Two parallel shafts in a ball-throwing robot carry the soft wheels that lift foam balls; one design must serve both. Each runs in two flanged bearings with 12.7 mm hexagonal bores, whose outer faces are 187.2 mm apart. Beyond one bearing follow two places for pulleys or spacers, each 22 mm long, so the whole stack measures 231.2 mm and must be held together endwise. The faster shaft turns at 5,000 rpm. The motor brings up to 4.4 N m through the inner pulley (28.6 mm pitch radius), and the outer one (23.9 mm) may pass all of it on. Two shafts are needed a year, for indoor use.

Since bearings and wheels have hexagonal bores, 12.7 mm hex bar drives everything without keys. It is sawn to length and needs no turning.

The overhung end decides the material. The outer belt pulls 4.4 / 0.0239 = 184 N, 37 mm from the bearing's middle: 6,800 N mm over a section modulus of 213 mm³ is 32 MPa. The inner belt adds about 11 MPa. Aluminium 6061 yields at some 275 MPa, so steel would only add mass.

Each end has an M5 thread, 16 mm deep, for a screw and a washer. The bar is 230.4 mm long, 0.8 mm shorter than the stack, so the washers clamp the bearings, wheels and pulleys and never bottom on the shaft. Both ends are alike, so it can go in either way round.

The model, in build123d:

```python
"""Feeder shaft."""

from build123d import *

M5 = 5
PITCH = {5: 0.8, 4: 0.7, 3: 0.5}
CORE_RUN = 3
HEX, HEX_BORE = 12.7, 12.8  # 1/2 inch hex shaft, across flats
TAP_DEPTH = 16
END_PLAY = 0.8
FLANGE_T = 1.6
STANDOFF = 26
PULLEY_L = 22
FRAME = 343
RAIL_H = 50.8
RAIL_Z = 38
RAIL_TOP = RAIL_Z + RAIL_H
SIDE_IN = 315
SIDE_T = 6
PLATE_T = 5
WALL_T = 3
SIDE_OUT = SIDE_IN + SIDE_T
ROTOR_Z = 98
CONE_H = 89
PADDLE_T = 8
PADDLE_GAP = 55
PADDLES = 3
INDEXER_PLATE_Z = RAIL_TOP - STANDOFF - PLATE_T
TOWER_GAP = 174
TOWER_TOP = 335
TOP_T = 6
TOP_Z = TOWER_TOP + TOP_T
TURRET_BEARING = (177.8, 196.85, 9.5)
HUB_SHOULDER = (183, 6)
BEARING_TOP = TOP_Z + HUB_SHOULDER[1] + TURRET_BEARING[2]
RING_GEAR_T = 6
RING_RECESS = 2
RING_GEAR_Z = BEARING_TOP - TURRET_BEARING[2] + RING_RECESS - RING_GEAR_T
GEARBOX_Z = TOWER_TOP - STANDOFF - PLATE_T
TURRET_PINION_L = RING_GEAR_Z + RING_GEAR_T - TOP_Z - FLANGE_T
CHEEK_IN, HOOD_IN = 143, 80
HOOD_BEARING = HOOD_IN + PLATE_T + FLANGE_T
CHEEK_BEARING = CHEEK_IN + PLATE_T + FLANGE_T
FEEDER_BEARING = TOWER_GAP / 2 + PLATE_T + FLANGE_T
CROSS_BEARING = FRAME + PLATE_T + FLANGE_T
INDEXER_FOOT, INDEXER_TOP = INDEXER_PLATE_Z - FLANGE_T, ROTOR_Z + WALL_T + CONE_H + PADDLES * (PADDLE_GAP + PADDLE_T)
SHAFTS = {"Cross shaft": 2 * CROSS_BEARING, "Roller shaft": 2 * (SIDE_OUT + FLANGE_T), "Indexer shaft": INDEXER_TOP - INDEXER_FOOT,
          "Feeder shaft": 2 * (FEEDER_BEARING + PULLEY_L), "Turret shaft": TOP_Z + TURRET_PINION_L - GEARBOX_Z + 2 * FLANGE_T,
          "Flywheel shaft": 2 * (CHEEK_BEARING + PULLEY_L), "Hood pinion shaft": 2 * CHEEK_BEARING, "Hood roller shaft": 2 * HOOD_BEARING}
BOTTOM = (Align.CENTER, Align.CENTER, Align.MIN)


def hexagon(flats=HEX_BORE, mode=Mode.SUBTRACT):
    RegularPolygon(flats / 2, 6, major_radius=False, mode=mode)


def disc(diameter, low, high, points=((0, 0),), mode=Mode.ADD):
    with Locations(*[(*point, low) for point in points]):
        Cylinder(diameter / 2, high - low, align=BOTTOM, mode=mode)


def bore(diameter, low, high, points=((0, 0),)):
    disc(diameter, low, high, points, Mode.SUBTRACT)


def blind_tap(size, depth, place):
    with Locations(place):
        Cylinder(size / 2, depth, align=BOTTOM, mode=Mode.SUBTRACT)
        Cylinder((size - PITCH[size]) / 2, depth + CORE_RUN, align=BOTTOM, mode=Mode.SUBTRACT)


def end_taps(length):
    """A tapped M5 hole in each end of a bar that stands on z = 0."""
    if length < 2.5 * TAP_DEPTH:
        return bore(M5, 0, length)
    for z, way in ((0, 1), (length, -1)):
        blind_tap(M5, TAP_DEPTH, Plane((0, 0, z), z_dir=(0, 0, way)).location)


length = SHAFTS["Feeder shaft"] - END_PLAY

with BuildPart() as bar:
    with BuildSketch():
        hexagon(HEX, Mode.ADD)
    extrude(amount=length)
    end_taps(length)

result = bar.part
```
